A finger slider near the front of a server rail has to free a locking pawl far behind it. You design the link. Datum: the pawl's pivot; x forward, y up.

The slider's 1.7 mm pin is at (265.5, −8.05) and moves 5 mm forward. The pawl's tail rests with its lower edge at y −2.2, from x 13.9 to 16.3, and must rise 3.5 mm over that pull. A shoulder rivet, 3 mm thick, stands at (179, −4.6) and should also end the return. A return spring hooks on at (250.3, −1.5) and pulls to the rear with an estimated 4 to 7 N.

The link lies flat against the rail's web in a gap 0.9 mm deep. The rail's flange is at y −10.3, and the bend between them has an inside radius of 0.61 mm. The finger may pull with 30 N. Dry room, 120,000 a year.

The finger only ever pulls, so a thin flat strip will do: 0.76 mm galvanised DX51D, which fits the 0.9 mm gap and needs no plating. It is pierced and blanked.

The strip is 3.7 mm wide and runs between the flange and the shoulder rivet, with 0.1 mm to spare at the rivet. At the pin's 1.8 mm hole 1.4 mm² is left, so 30 N gives 21 MPa.

At the rear it widens into a ramp that climbs 4.2 mm in 5 mm, or 40°, to a flat top 3.7 mm above the tail's lower edge at rest. It starts just clear of the pawl's tail, so little pull is lost. A ramp of 3.5 mm in 5 mm would raise the tail only 3.2 mm, 0.3 mm too little: the first 0.2 mm of pull does nothing, and the tail presses the strip down by some 0.2 mm until it meets the rail's bend, which leaves 0.7 × 4.8 − 0.2 = 3.2 mm. The steeper ramp brings the tail to the top after 0.2 + 3.7 / 0.84 = 4.6 mm of pull, and there it has risen 3.7 − 0.2 = 3.5 mm. The last 0.4 mm of pull allows for the rounding of the tail's corner.

A tooth, 2.4 mm high, stands on the upper edge just ahead of the shoulder rivet. The spring draws it back on to the rivet, which sets the rest position without another stop. The spring's eye, 1.6 mm across, is in a small raised lug, level with the spring. That is 6.6 mm above the line of the finger's pull, but the couple, 46 N mm at 7 N, loads the pin and the strip's rear end, 258 mm apart, with only 0.2 N.

The model, in CadQuery:

```python
"""Release strip. Its spring draws its tooth back on to a guide rivet.

The pawl's pivot is at x = -320.5, y = 0 here. z points to the rail's web; the strip lies from z = 7.55 to 8.31.
"""

import cadquery as cq

STRIP_T = 0.76
SMALL_D = 2
COIL_L = 40
EYE_D = 1.6
GUIDE_RIVET = (SMALL_D, 3, 1.75, 5.6, 0.7)
COIL_REACH = COIL_L + GUIDE_RIVET[3] / 2
LOCK_X = -346.5
PAWL_SPAN = 26
PAWL_X = (LOCK_X + PAWL_SPAN, LOCK_X - PAWL_SPAN)
PAWL_TAIL, TAIL_Y = (13.9, 16.3), -2.2
STRIP_Y, STRIP_Z, STRIP_HOLE, CAM_H = (-9.9, -6.2), (7.55, 6.7), 1.8, 3.5
SLIDER_PULL = 5
RAMP_H = 4.2  # climb of the ramp over a full pull: more than CAM_H, as some pull is lost and the strip sinks under the tail
SLIDER_X = -55
STRIP_GUIDES = [(x, -4.6) for x in (-141.5, LOCK_X + 12, LOCK_X - 12)]
ANCHORS = [(-115, -1.5), (-448, -6.7)]


def release_strip(front, z, foot, pull, upper, rear, eye):
    """A pull strip whose ramp, from foot, lifts a pawl's tail; upper and rear are the corners before and behind the ramp."""
    low, high = STRIP_Y
    ramp = [(foot + pull * share, TAIL_Y - RAMP_H * share) for share in (0.1, -1.06 * CAM_H / RAMP_H)]
    outline = [(rear[-1][0], low), (front + 5, low), (front + 5, high), *upper, (ramp[0][0], high), *ramp, *rear]
    return (
        cq.Workplane("XY", origin=(0, 0, z))
        .polyline(outline)
        .close()
        .extrude(STRIP_T)
        .edges("|Z")
        .fillet(0.4)
        .pushPoints([(front, (low + high) / 2)])
        .circle(STRIP_HOLE / 2)
        .cutBlind(STRIP_T)
        .pushPoints([eye])
        .circle(EYE_D / 2)
        .cutBlind(STRIP_T)
    )


high, foot = STRIP_Y[1], PAWL_X[0] + PAWL_TAIL[0] - 0.2
x, y = ANCHORS[0][0] + COIL_REACH, ANCHORS[0][1]
tooth = STRIP_GUIDES[0][0] + GUIDE_RIVET[1] / 2
upper = [(x + 10, high), (x + 4, y + 2), (x, y + 2), (x, high), (tooth + 5, high), (tooth + 3, high + 2.4), (tooth, high + 2.4), (tooth, high)]

result = release_strip(SLIDER_X, STRIP_Z[0], foot, SLIDER_PULL, upper, [(foot - SLIDER_PULL - 1.5, TAIL_Y + 1.06 * CAM_H)], (x + 2, y))
```
